A hollow piston rod needs a solid tip with the thread that the customer's machine screws on to.

- Datum: the rod's end face. The rod is 30 mm outside, with an M24 x 1.5 socket 20 mm deep whose last 3 mm are undercut.
- Customer's thread: M16 x 1.5 on a 30 mm stud, pointing outwards on the same axis.
- Push and pull: 4.5 kN.
- It is tightened to 40 N m with an open spanner, and the rod's chrome may not be gripped.
- A bush for the 30 mm rod is later slid over this piece, so nothing may stand out beyond the rod.
- The shoulder between the two threads may add up to 15 mm of length.
- Indoor air, some dust; 500 pieces a year.

Two threads and a shoulder on one axis make a lathe job: C45 bar, turned at both ends, zinc plated against rust.

The M24 spigot is 16 mm long and stops 4 mm above the socket's floor, so the shoulder closes on the rod's face first. A push then goes from face to face, and the thread only has to pull.

The collar is 29.94 mm across, no larger than the rod, so the bush passes over it. It is 10 mm long. Two flats, 24 mm across and 8 mm long, take the spanner, and the 2 mm next to the rod stay round as a full seat.

The weakest section is the relief under the M16 thread, 14 mm across: 4,500 / 154 = 29 MPa, low for C45. A centre hole in the tip supports the bar during turning.

The model, in CadQuery:

```python
"""Rod end."""

import cadquery as cq

EDGE = 0.5
LEAD_IN = 1  # where the M24 thread starts
RELIEF = 3
RELIEF_UNDER = 2
ROD_D = 30
ROD_PLAY = 0.06
END_THREAD = 24
END_SPIGOT_L = 16
END_COLLAR, FLATS_AF, FLATS_L = 10, 24, 8
STUD_D, STUD_L = 16, 30  # M16 x 1.5, the rod thread of ISO 15552 for a 50 bore
STUD_LEAD_IN = 1.5
CENTRE_D, CENTRE_DEPTH, CENTRE_CONE = 3, 5, 5
END_H = END_COLLAR + STUD_L

thread_r = END_THREAD / 2
collar_r = (ROD_D - ROD_PLAY) / 2
stud_r = STUD_D / 2
END_OUT = [
    (0, -END_SPIGOT_L),
    (thread_r - LEAD_IN, -END_SPIGOT_L),
    (thread_r, -END_SPIGOT_L + LEAD_IN),
    (thread_r, -RELIEF),
    (thread_r - RELIEF_UNDER / 2, -RELIEF),
    (thread_r - RELIEF_UNDER / 2, 0),
    (collar_r, 0),
    (collar_r, END_COLLAR - EDGE),
    (collar_r - EDGE, END_COLLAR),
    (stud_r - RELIEF_UNDER / 2, END_COLLAR),
    (stud_r - RELIEF_UNDER / 2, END_COLLAR + RELIEF),
    (stud_r, END_COLLAR + RELIEF),
    (stud_r, END_H - STUD_LEAD_IN),
    (stud_r - STUD_LEAD_IN, END_H),
    (0, END_H),
]

end = cq.Workplane("XZ").polyline(END_OUT).close().revolve(360, (0, 0, 0), (0, 1, 0))

# spanner flats
flats = (
    cq.Workplane("XY", origin=(0, 0, END_COLLAR - FLATS_L))
    .pushPoints([(side * (FLATS_AF + ROD_D) / 2, 0) for side in (-1, 1)])
    .rect(ROD_D, ROD_D)
    .extrude(FLATS_L)
)
end = end.cut(flats)

end = end.faces(">Z").workplane(origin=(0, 0, END_H)).cskHole(CENTRE_D, CENTRE_CONE, 60, depth=CENTRE_DEPTH)

result = end
```
